This box protects the control board of a forestry head, on a steel shelf under a hood where water, oil mist and hard shocks reach it. From the box's centre, the shelf has two M8 threads at ±76 mm along its length, and there is room for 110 × 190 mm; the board is 72 × 96 × 1.6 mm with M3 holes at ±31 and ±43 mm, needs 5 mm free beneath it, and has plugs that reach 13 mm above its underside. A flat lid on a soft gasket is held by four M4 screws at ±41 and ±58 mm, and its sockets reach about 5 mm below the box's rim, with leads that need 20 mm to bend; 40 are needed a year.

Forty a year don't pay for a die, so I mill the case from one block of 6061-T6, with no seam that could leak. The body is 96 × 130 × 50 mm. The pocket, 80 × 104 mm, leaves 4 mm round the board.

The board rests on four corner lands, 11 mm above the base. Between them the floor drops to 5 mm, which gives 6 mm under the board. The blind M3 holes don't break through the base. Above the plugs about 22 mm is left for the leads.

The side walls are 8 mm and the end walls 13 mm thick, so the M4 threads sit in solid corners outside the gasket's inner edge. An 8 mm foot runs out to 176 mm, with two 9 mm holes, so the case is bolted down without opening it.

CAD program (FreeCAD, mm):

```python
"""Module case."""

import math

import FreeCAD as App
import Part
from FreeCAD import Vector


def tan(degrees): return math.tan(math.radians(degrees))


PITCH = {3: 0.5, 4: 0.7, 5: 0.8, 6: 1, 8: 1.25, 10: 1.5, 12: 1.75, 16: 2, 18: 1.5}
CLEAR = {3: 3.4, 4: 4.5, 5: 5.5, 6: 6.6, 8: 9, 10: 11, 12: 13.5, 16: 17.5}
DOWN = Vector(0, 0, -1)


# a hole is (at, d, length, pitch), with no pitch when it is drilled through
def drilled(d, points, thick): return [(Vector(*p, thick), d, thick, 0) for p in points]


def blind(d, at, depth): return (Vector(*at), d, depth, PITCH[d])


CASE_SIZE = (96, 130, 50)
CASE_WALL = 8
CASE_FLOOR = 5
CASE_BOLTS, CASE_FOOT = [(0, 76), (0, -76)], (176, 8)
LID_SCREWS = [(a * 41, b * 58) for a in (1, -1) for b in (1, -1)]
BOARD_Z = 11
BOARD_SCREWS = [(a * 31, b * 43) for a in (1, -1) for b in (1, -1)]


def drill(shape, holes):
    """Cuts drilled and tapped holes; a blind one ends in its tap drill, three pitches deeper, and the drill's point."""
    for at, d, length, pitch in holes:
        if pitch:
            core, deep = tap_drill(d, pitch) / 2, length + 3 * pitch
            tools = [
                Part.makeCylinder(d / 2, length, at, DOWN),
                Part.makeCylinder(core, deep, at, DOWN),
                Part.makeCone(core, 0, core / tan(59), at + DOWN * deep, DOWN),
            ]
        else:
            tools = [Part.makeCylinder(d / 2, length + 6, at - DOWN * 3, DOWN)]
        for tool in tools:
            shape = shape.cut(tool)
    return shape


def tap_drill(d, pitch): return {8: 6.8, 12: 10.2}.get(d, d - pitch)


def block(x, y, z):
    return Part.makeBox(x[1] - x[0], y[1] - y[0], z[1] - z[0], Vector(x[0], y[0], z[0]))


CASE_HOLES = (
    [blind(4, (*p, CASE_SIZE[2]), 12) for p in LID_SCREWS]
    + [blind(3, (*p, BOARD_Z), 6) for p in BOARD_SCREWS]
    + drilled(CLEAR[8], CASE_BOLTS, CASE_FOOT[1])
)
CASE_ROOM = (CASE_SIZE[0] - 2 * CASE_WALL, CASE_SIZE[1] - 3 * CASE_WALL - 2)
CASE_POCKETS = [
    (CASE_ROOM, CASE_SIZE[2], BOARD_Z),
    ((CASE_ROOM[0], 2 * BOARD_SCREWS[0][1] - 8), BOARD_Z, CASE_FLOOR),
    ((2 * BOARD_SCREWS[0][0] - 8, CASE_ROOM[1]), BOARD_Z, CASE_FLOOR),
]

foot = block((-CASE_SIZE[0] / 2, CASE_SIZE[0] / 2), (-CASE_FOOT[0] / 2, CASE_FOOT[0] / 2), (0, CASE_FOOT[1]))
body = block((-CASE_SIZE[0] / 2, CASE_SIZE[0] / 2), (-CASE_SIZE[1] / 2, CASE_SIZE[1] / 2), (0, CASE_SIZE[2]))
piece = foot.fuse(body).removeSplitter()
for size, top, z in CASE_POCKETS:  # the board lies on the four corners that are left
    pocket = block((-size[0] / 2, size[0] / 2), (-size[1] / 2, size[1] / 2), (z, top))
    upright = [e for e in pocket.Edges if e.BoundBox.ZLength > 1]
    piece = piece.cut(pocket.makeFillet(7, upright))
piece = drill(piece.removeSplitter(), CASE_HOLES)

result = piece
Part.show(result)
```
